This is the middle of three shells of a miniature servo, 21.8 × 11 mm in plan, and carries the motor, a potentiometer and the gear pins. Heights run from the servo's base, x and y from its centre. It meets the top shell at z = 14 and the bottom shell at 8.1, or 6.5 beyond x = 2. Motor (10 × 8 mm can, 3 mm boss) and potentiometer (7 × 8.2 mm, 2.5 mm bush up to 14.45) hang with their faces at z = 11.7, at (4.01, −0.45) and (−5.3, 0). A 1.5 mm pin stands at (0.7, 0) and a 0.8 mm pin at (5.63, 2.20). Gears start at 13.55, 12.65 and, over the potentiometer, 14.65; the first has a 4.55 mm radius. Four 1.2 mm screws pass at (±9.6, ±4.2). A cable sleeve's 4 × 2.2 mm neck, centred at z = 2.9 in the −x wall, is squeezed by 0.2 mm. The long pin brings 11 N sideways; 100,000 a year.

Everything here hangs from or stands on one plane, so I make a 0.8 mm deck from z = 11.7 to 12.5 with 0.9 mm walls below it. PA6-GF30 keeps the pin centres stiff, and moulding forms deck, seats and ribs in one shot.

The motor's boss and the potentiometer's bush press 0.02 mm tight into the deck. Ribs 3 mm deep stand 0.06 mm off their flats and stop them turning. Bosses lengthen the pin seats and end 0.05 mm under each gear; the long pin gets a seat 1.8 mm deep. The boss round the bush rises to 14.6, so that the gear above rests on it and not on the bush, and is cut away on one side because the 4.55 mm wheel sweeps past it.

A 0.6 mm spigot centres the top shell and is opened beside the large wheel. Below, a 0.6 mm lip enters the bottom shell, and a tongue reaches down to z = 3.9 to press on the sleeve. Walls lean 0.55°, so the mould needs no slide.

CAD program (build123d, mm):

```python
"""Middle case."""

from math import acos, copysign, cos, radians, sin, tan
from typing import NamedTuple
from build123d import *

def step(point, distance, angle):
    """The point that lies at this distance and angle from another."""
    return point[0] + distance * cos(radians(angle)), point[1] + distance * sin(radians(angle))


LENGTH, WIDTH, HEIGHT, CORNER_R = 21.8, 11, 19.8, 0.8
DRAFT = 0.55  # each way from the upper seam
SEAM_Z = 14
STEP_X, STEP_HIGH_Z, STEP_LOW_Z = 2, 8.1, 6.5  # the lower seam steps down under the motor
WALL = 0.9
GEAR_WALL = 0.75
RIB = 0.8
LIP, LIP_H, SEAM_PLAY = 0.45, 0.6, 0.05  # rebate of the lower seam
SPIGOT, SPIGOT_H, SPIGOT_DRAFT, SPIGOT_LOW_H, SPIGOT_GAP_L = 0.6, 0.8, 5, 0.3, 6.4  # pilot of the top case
EDGE_R, INSIDE_R, LEAD_IN, FINE_LEAD_IN = 0.2, 0.3, 0.3, 0.15
SCREW_X, SCREW_Y, COLUMN_R = 9.6, 4.2, 1.3
SCREW_HOLE = 1.3
SCREWS = [(sx * SCREW_X, sy * SCREW_Y) for sx in (-1, 1) for sy in (-1, 1)]
TURRET_ROOM_R = 4.8


def involute(angle):
    return tan(angle) - angle


class Stage(NamedTuple):
    module: float
    angle: float  # pressure angle
    pinion: int
    wheel: int
    centres: float
    shift: float  # of the pinion; the wheel takes what the centres leave
    backlash: float
    pinion_foot_r: float  # where the flank runs into the round root
    pinion_tip_r: float
    wheel_foot_r: float
    wheel_tip_r: float
    z: float  # underside of the wheel
    face: float

    @property
    def ratio(self):
        return self.wheel / self.pinion

    @property
    def wheel_shift(self):
        count, alpha = self.pinion + self.wheel, radians(self.angle)
        working = acos(self.module * count * cos(alpha) / (2 * self.centres))
        return count * (involute(working) - involute(alpha)) / (2 * tan(alpha)) - self.shift


STAGES = [
    Stage(0.2, 25, 9, 22, 3.1, 0.45, 0.03, 0.8, 1.16, 2.01, 2.34, 12.65, 0.6),  # motor pinion to gear 1
    Stage(0.2, 25, 10, 44, 5.4, 0.4, 0.03, 0.89, 1.25, 4.18, 4.55, 13.55, 0.8),  # gear 1 to gear 2
    Stage(0.3, 25, 11, 30, 6, 0.3, 0.03, 1.51, 2.02, 4.1, 4.53, 14.65, 0.9),  # gear 2 to gear 3
    Stage(0.3, 25, 11, 30, 6, 0.15, 0.02, 1.5, 2, 4.1, 4.54, 15.9, 1.75),  # gear 3 to gear 4
    Stage(0.3, 20, 11, 28, 6, 0.35, 0.02, 1.55, 2.06, 4.02, 4.52, 17.9, 4.25),  # gear 4 to output gear
]
END_PLAY = 0.05
PRESS = 0.02
FINE_PRESS = 0.01
AXIS_A = (-5.3, 0)  # output, gear 3 and potentiometer
AXIS_B = step(AXIS_A, STAGES[4].centres, 0)  # gears 2 and 4, on the long pin
IDLER_ANGLE, MOTOR_ANGLE = 24, 238.5
AXIS_C = step(AXIS_B, STAGES[1].centres, IDLER_ANGLE)  # gear 1
AXIS_M = step(AXIS_C, STAGES[0].centres, MOTOR_ANGLE)  # motor
DECK_UNDER_Z, DECK_Z = 11.7, 12.5
PIN_D = 1.5
PIN_BOSS_R = 1.7
PIN_CHAMFER = 0.1
IDLER_PIN_D = 0.8
IDLER_BOSS_R = 1
THRUST_Z, THRUST_R, THRUST_X = STAGES[2].z - END_PLAY, 2.3, 0.8  # the deck's boss under gear 3, open toward gear 2
MOTOR_D = 10
MOTOR_FLATS = 8
MOTOR_BOSS_D = 3
POT_FLATS = 7
POT_BUSH_D = 2.5
POCKET_PLAY, POCKET_DEPTH, POT_RIB_Y, MOTOR_RIB_X = 0.06, 3, 1.3, 2
SLEEVE_Z = 2.9
SLEEVE_NECK = (4, 2.2)
SLEEVE_SQUEEZE = 0.2
NOTCH_W, NOTCH_DRAFT = 4.6, 3
NOTCH_Z, TONGUE_Z = (SLEEVE_Z + s * (SLEEVE_NECK[1] - SLEEVE_SQUEEZE) / 2 for s in (-1, 1))
UPRIGHT = (Align.CENTER, Align.CENTER, Align.MIN)


def plane(z):
    return Plane.XY.offset(z)


def lean(z):
    """How far the case's drafted wall stands in at this height."""
    return abs(z - SEAM_Z) * tan(radians(DRAFT))


def case_outline(z, inset=0):
    inset += lean(z)
    with BuildSketch(plane(z)) as outline:
        RectangleRounded(LENGTH - 2 * inset, WIDTH - 2 * inset, max(CORNER_R - inset, 0.3))
    return outline.sketch


def column_outlines(ends, play=0):
    """The screw columns in the corners at these ends of the case."""
    with BuildSketch() as columns:
        with Locations([(e * (SCREW_X + COLUMN_R), s * (SCREW_Y + COLUMN_R)) for e in ends for s in (-1, 1)]):
            RectangleRounded(4 * COLUMN_R + 2 * play, 4 * COLUMN_R + 2 * play, COLUMN_R + play)
    return columns.sketch


def lower_room(z):
    """The room for motor, potentiometer and board."""
    with BuildSketch(plane(z)) as room:
        Rectangle(LENGTH - 2 * WALL, WIDTH - 2 * WALL)
        add(column_outlines((-1, 1)), mode=Mode.SUBTRACT)
        fillet(room.vertices().filter_by(lambda v: abs(v.X) > LENGTH / 2 - WALL - 0.01 or abs(v.Y) > WIDTH / 2 - WALL - 0.01), INSIDE_R)
    return room.sketch


def gear_room(z, inset=0):
    """The room for the gears: round about the output, square between the far screw columns."""
    half, end = WIDTH / 2 - GEAR_WALL, LENGTH / 2 - GEAR_WALL
    with BuildSketch(plane(z)) as room:
        with Locations(AXIS_A):
            Circle(TURRET_ROOM_R)
            Rectangle(end - AXIS_A[0], 2 * half, align=(Align.MIN, Align.CENTER))
        add(column_outlines((1,)), mode=Mode.SUBTRACT)
        if inset:
            offset(amount=-inset, kind=Kind.INTERSECTION)
    return room.sketch


def above_step(drop=0, play=0):
    """Side view of all that lies above the lower seam."""
    high, low, riser = STEP_HIGH_Z - drop, STEP_LOW_Z - drop, STEP_X - play
    with BuildSketch(Plane.XZ) as side:
        Polygon((-LENGTH, high), (riser, high), (riser, low), (LENGTH, low), (LENGTH, HEIGHT), (-LENGTH, HEIGHT), align=None)
    return side.sketch


def cable_notch(z, play=0):
    """End view of the notch from the lower seam down to this height."""
    with BuildSketch(Plane.YZ.offset(-SCREW_X)) as notch:
        with Locations((0, STEP_HIGH_Z)):
            Trapezoid(NOTCH_W + 2 * play, STEP_HIGH_Z - z, 90 - NOTCH_DRAFT, rotation=180, align=(Align.CENTER, Align.MIN))
    return notch.sketch


def circles(z, radius, *centres):
    with BuildSketch(plane(z)) as holes:
        with Locations(*centres):
            Circle(radius)
    return holes.sketch


def drafted(outline, height, angle=DRAFT):
    """The outline extruded up or down, its sides leaning in by the draft."""
    with BuildPart() as prism:
        extrude(outline, height)
        start = Plane(origin=(0, 0, outline.bounding_box().min.Z), z_dir=(0, 0, height))
        draft(prism.faces().filter_by(Plane.XY, reverse=True), start, angle)
    return prism.part


def cored(outline, depth, angle=DRAFT):
    """A drafted room whose far end is rounded into its walls."""
    with BuildPart() as room:
        add(drafted(outline, depth, angle))
        fillet(room.edges().group_by(Axis.Z)[-1 if depth > 0 else 0], EDGE_R)
    return room.part


def seat(centre, diameter, mouth_z, end_z, lead_in=FINE_LEAD_IN):
    """A plain bore with a lead-in at its mouth."""
    with BuildPart() as bore:
        with Locations(Plane(origin=(*centre, mouth_z), x_dir=(0, 1, 0), z_dir=(0, 0, copysign(1, end_z - mouth_z)))):
            Cylinder(diameter / 2, abs(end_z - mouth_z), align=UPRIGHT)
            Cone(diameter / 2 + lead_in, diameter / 2, lead_in, align=UPRIGHT)
    return bore.part


def level_edges(part, z):
    return part.edges().filter_by(lambda e: abs(e.bounding_box().min.Z - z) < 1e-3 and abs(e.bounding_box().max.Z - z) < 1e-3)


with BuildPart() as middle:
    # walls down to the stepped seam, and the lip that enters the bottom case
    add(drafted(case_outline(SEAM_Z), -SEAM_Z))
    extrude(above_step(), WIDTH, both=True, mode=Mode.INTERSECT)
    with BuildPart():
        extrude(case_outline(STEP_HIGH_Z, LIP + SEAM_PLAY), -STEP_HIGH_Z)
        extrude(above_step(LIP_H), WIDTH, both=True, mode=Mode.INTERSECT)
        extrude(column_outlines((-1, 1), SEAM_PLAY), SEAM_Z, mode=Mode.SUBTRACT)

    # tongue that closes the cable notch above the sleeve
    with BuildPart():
        add(drafted(case_outline(SEAM_Z), TONGUE_Z - SEAM_Z))
        extrude(cable_notch(TONGUE_Z), -LENGTH / 2, mode=Mode.INTERSECT)

    # room under the gear deck, with ribs that hold motor and potentiometer by their flats
    add(cored(lower_room(TONGUE_Z), DECK_UNDER_Z - TONGUE_Z), mode=Mode.SUBTRACT)
    pot_side, motor_side = POT_FLATS / 2 + POCKET_PLAY, AXIS_M[1] + MOTOR_FLATS / 2 + POCKET_PLAY

    def guides(point):
        return abs(abs(point.X - AXIS_A[0]) - pot_side) < 0.01 or abs(point.Y - motor_side) < 0.01 or abs(point.X - AXIS_A[0] - pot_side - RIB) < 0.01

    with BuildSketch(plane(DECK_UNDER_Z)):
        with Locations((AXIS_A[0] + pot_side, 0)):
            Rectangle(RIB, WIDTH - WALL, align=(Align.MIN, Align.CENTER))
        with Locations([(AXIS_A[0] - pot_side, s * POT_RIB_Y) for s in (-1, 1)]):
            Rectangle(LENGTH / 2 - WALL / 2 + AXIS_A[0] - pot_side, RIB, align=(Align.MAX, Align.CENTER))
        with Locations([(AXIS_M[0] + s * MOTOR_RIB_X, motor_side) for s in (-1, 1)]):
            Rectangle(RIB, WIDTH / 2 - WALL / 2 - motor_side, align=(Align.CENTER, Align.MIN))
    extrude(amount=-POCKET_DEPTH)
    chamfer(level_edges(middle, DECK_UNDER_Z - POCKET_DEPTH).filter_by(lambda e: guides(e.center())), LEAD_IN)
    with BuildSketch(plane(DECK_UNDER_Z)):  # the cross rib stays clear of the motor's can
        with Locations(AXIS_M):
            Circle(MOTOR_D / 2 + 2 * POCKET_PLAY)
            Rectangle(2 * MOTOR_D, MOTOR_FLATS / 2, mode=Mode.INTERSECT)
    extrude(amount=-POCKET_DEPTH, mode=Mode.SUBTRACT)

    # gear deck inside a spigot for the top case, which is low under the wheel of gear 3 and open beside gears 1 and 2
    add(drafted(gear_room(SEAM_Z, SEAM_PLAY), SPIGOT_H, SPIGOT_DRAFT))
    extrude(gear_room(DECK_Z, SEAM_PLAY + SPIGOT), HEIGHT - DECK_Z, mode=Mode.SUBTRACT)
    with Locations((*AXIS_B, SEAM_Z + SPIGOT_LOW_H)):
        Box(LENGTH, WIDTH, SPIGOT_H, align=(Align.MAX, Align.CENTER, Align.MIN), mode=Mode.SUBTRACT)
    with Locations((*AXIS_B, DECK_Z)):
        Box(SPIGOT_GAP_L, WIDTH - 2 * GEAR_WALL, HEIGHT, align=UPRIGHT, mode=Mode.SUBTRACT)
    with Locations((AXIS_C[0], 0, DECK_Z)):
        Box(2 * (SCREW_X - COLUMN_R - AXIS_C[0]), WIDTH / 2 - GEAR_WALL, HEIGHT, align=(Align.CENTER, Align.MIN, Align.MIN), mode=Mode.SUBTRACT)

    # bosses and seats of the four axes; the tall boss takes a push on the horn off the potentiometer
    extrude(circles(DECK_Z, THRUST_R, AXIS_A), THRUST_Z - DECK_Z)
    with Locations((AXIS_A[0] + THRUST_X, 0, STAGES[1].z - LEAD_IN)):
        Box(THRUST_R, 2 * THRUST_R, HEIGHT, align=(Align.MIN, Align.CENTER, Align.MIN), mode=Mode.SUBTRACT)
    extrude(circles(DECK_Z, PIN_BOSS_R, AXIS_B), STAGES[1].z - END_PLAY - DECK_Z)
    extrude(circles(DECK_Z, IDLER_BOSS_R, AXIS_C), STAGES[0].z - END_PLAY - DECK_Z)
    add(seat(AXIS_A, POT_BUSH_D - PRESS, DECK_UNDER_Z, THRUST_Z, LEAD_IN), mode=Mode.SUBTRACT)
    add(seat(AXIS_M, MOTOR_BOSS_D - PRESS, DECK_UNDER_Z, DECK_Z), mode=Mode.SUBTRACT)
    add(seat(AXIS_B, PIN_D - FINE_PRESS, STAGES[1].z - END_PLAY, DECK_UNDER_Z), mode=Mode.SUBTRACT)
    add(seat(AXIS_C, IDLER_PIN_D - FINE_PRESS, STAGES[0].z - END_PLAY, DECK_UNDER_Z, PIN_CHAMFER), mode=Mode.SUBTRACT)
    extrude(circles(0, SCREW_HOLE / 2, *SCREWS), SEAM_Z, mode=Mode.SUBTRACT)

result = middle.part
```
